A robot's bed plate has to be carried beside two welded steel beams, at four points. Design the piece that joins plate and beam at each point.

Take the top of the beam as zero. The beam is a box section 200 mm high with outer corners of 10 mm radius, so its side is flat from 10 to 190 mm down. The plate is packed up from a seat level with the beam's top. Two M20 screws come down through it, 50 mm apart along the beam and 25 mm out from the beam's side. They reach 33 mm below the seat. Measured from midway between them, there is room for 55 mm one way along the beam and 100 mm the other. Nothing may hang below the beam.

When the robot brakes, each point carries up to 30 kN, up or down. Indoors, dusty. 1,200 a year.

The piece is a short bracket loaded along the beam's side, so a solid block welded to that side does the job without bending a thin shelf. It is sawn from 100 x 50 mm flat bar in S235, which welds readily to the beam. The 50 mm thickness puts the screws in the middle of the bar, with 15 mm of steel round each thread.

It is 190 mm long and so ends where the beam's lower corner starts to round. Its two upright edges meet the flat over 180 mm each, which gives 360 mm of seam: 30,000 / 360 = 83 N per mm. The screws stand 25 mm out from the beam, so the load also bends the seams, with 30,000 x 25 / (2 x 180² / 6) = 69 N per mm at their ends. Square to each other, the two make √(83² + 69²) = 108 N per mm, which is still light for a fillet weld.

The M20 threads are 40 mm deep, for 33 mm of screw. They are drilled and tapped after welding, through a template of the plate, because welding pulls the posts out of place.

CAD program (CadQuery, mm):

```python
"""Bed post."""

import cadquery as cq

PITCH = 2.5  # ISO 261

BED_POST, POST_SCREWS, POST_SCREW = (100, 50, 190), [(-25, 0), (25, 0)], 20
THREAD_DEPTH = 40
CORE = POST_SCREW - PITCH
DRILLED = THREAD_DEPTH + 3 * PITCH

length, width, height = BED_POST

post = (
    cq.Workplane("XY")
    .rect(length, width)
    .extrude(-height)
    .faces(">Z")
    .workplane(origin=(0, 0, 0))
    .pushPoints(POST_SCREWS)
    .hole(CORE, DRILLED)
    .faces(">Z")
    .workplane(origin=(0, 0, 0))
    .pushPoints(POST_SCREWS)
    .hole(POST_SCREW, THREAD_DEPTH)
)

result = post
```
